Three hydraulic hoses and a cable run up beside a forklift's mast and are clamped once before they pass over a moving pulley. This part holds the clamp.

- It is welded to the edge of a mast rail's flange, which is 20 thick and upright.
- The clamp is a plastic block 100 wide, 50 high and 40 deep. Its middle is 126.6 out from the flange's edge, and the outermost hose runs 22.5 further out.
- Two M6 x 50 screws pass through the clamp, 40 to each side of its middle, and thread into this part; there are no nuts.
- Allow a 500 N pull in any direction from a snagged hose.
- One per truck, 120 a year.

A single flat plate reaches from the rail to the clamp. It is S235, 10 mm thick, cut to outline and then drilled in a jig.

The thickness comes from the screws. They are 50 long and the clamp takes 40, so 10 mm of thread is left, and the plate itself serves as the nut. It also sits within the 20 mm flange edge that it is welded to.

The worst pull is square to the plate, on the outermost hose: 500 N × 0.149 m = 75 N·m. At the root the plate is 95 high, which gives 47 MPa. It tapers to 70 at the outer end, where the clamp needs only 50. It reaches 183 mm out, 16 mm past the outer screw's centre, and its outer corners are rounded at 8 mm.

CAD program (CadQuery, mm):

```python
"""Hose bracket. y is measured from the truck's middle, so the flange's edge is at y = 545; z = 0 is the clamp's mid-height."""

import cadquery as cq

SIDES = (-1, 1)
RAIL_W = 80
OUTER_Y = 505
OUTER_EDGE = OUTER_Y + RAIL_W / 2
HOSE_PULLEY_W = 68
HOSE_AXLE_Y = 632
HOSE_COLLAR = 5
HOSE_PLAY = 1.2
HOSE_Y = HOSE_AXLE_Y + HOSE_COLLAR + (HOSE_PLAY + HOSE_PULLEY_W) / 2

edge = HOSE_Y + HOSE_PULLEY_W / 2
bracket = (
    cq.Workplane("YZ")
    .polyline([(OUTER_EDGE, -35), (edge + 22, -35), (edge + 22, 35), (OUTER_EDGE, 60)])
    .close()
    .pushPoints([(HOSE_Y + s * 40, 0) for s in SIDES])
    .circle(6 / 2)
    .extrude(5, both=True)
    .edges("|X and >Y")
    .fillet(8)
)

result = bracket
```
